A dancing toy of 0.6 kg shuffles round on its four feet when its circling head rocks it. Each foot needs a glide.

1. Seat: the flat underside of a plush hoof, about 39 mm long and 35 mm wide, 2.4 mm above the floor and centred on the leg's axis. The glide is glued on.
2. The legs stand 96 mm apart along the body and 54 mm across it.
3. The front pair must carry less than the rear pair, so that it slides first. With the toy level, every foot should touch the floor 12 mm ahead of its leg's axis.
4. When the toy leans more than 3°, it should stand as wide as the hoof allows.
5. Smooth floors, low friction, no marks.
6. All four are alike. 1,200,000 a year.

PA6 slides well on hard floors and wears slowly. A polished cavity gives the running face its finish directly.

In plan the glide is a rounded oblong, 37 × 32 mm, which nearly fills the hoof. Its outer rims end up 54 + 32 = 86 mm apart across the toy.

The underside is a very flat cone of 3°, with its tip rounded to 60 mm radius and set 12 mm ahead of the leg's axis. On level ground only the tip touches. Moving all four contacts forward by 12 mm shifts 12/96, an eighth of the weight, from the front pair to the rear. Once the toy leans past the cone's 3°, the contact runs out to the rim and the stance widens.

The thickness falls from 2.4 mm at the tip to 0.9 mm at the rear end. The mould is therefore gated at the thick front end. The top is flat for the glue.

The model, in build123d:

```python
"""Sole. A slippery glide, crowned toward a point ahead of the leg's axis; past 3 degrees of lean the toy stands on the outer rims, 86 mm apart.
With the head alone at 180 rpm the lightly loaded front pair slides round the way that the head circles."""

import math
from build123d import *

SOLE = 2.4


def polar(centre, length, angle):
    return (centre[0] + length * math.cos(math.radians(angle)), centre[1] + length * math.sin(math.radians(angle)))


SOLE_LONG, SOLE_WIDE, HEEL_X, HEEL_R, SOLE_SLOPE = 37, 32, 12, 60, 3

blend = [polar((HEEL_X, HEEL_R), HEEL_R, SOLE_SLOPE * k / 2 - 90) for k in range(3)]
rim = polar(blend[2], SOLE_LONG, SOLE_SLOPE)
with BuildPart() as sole:
    with BuildSketch(Plane.XZ):
        with BuildLine():
            ThreePointArc(*blend)
            Polyline(blend[2], rim, (rim[0], SOLE), (HEEL_X, SOLE), blend[0])
        make_face()
    revolve(axis=Axis((HEEL_X, 0, 0), (0, 0, 1)))
    with BuildSketch():
        SlotOverall(SOLE_LONG, SOLE_WIDE)
    extrude(amount=SOLE, mode=Mode.INTERSECT)

result = sole.part
```
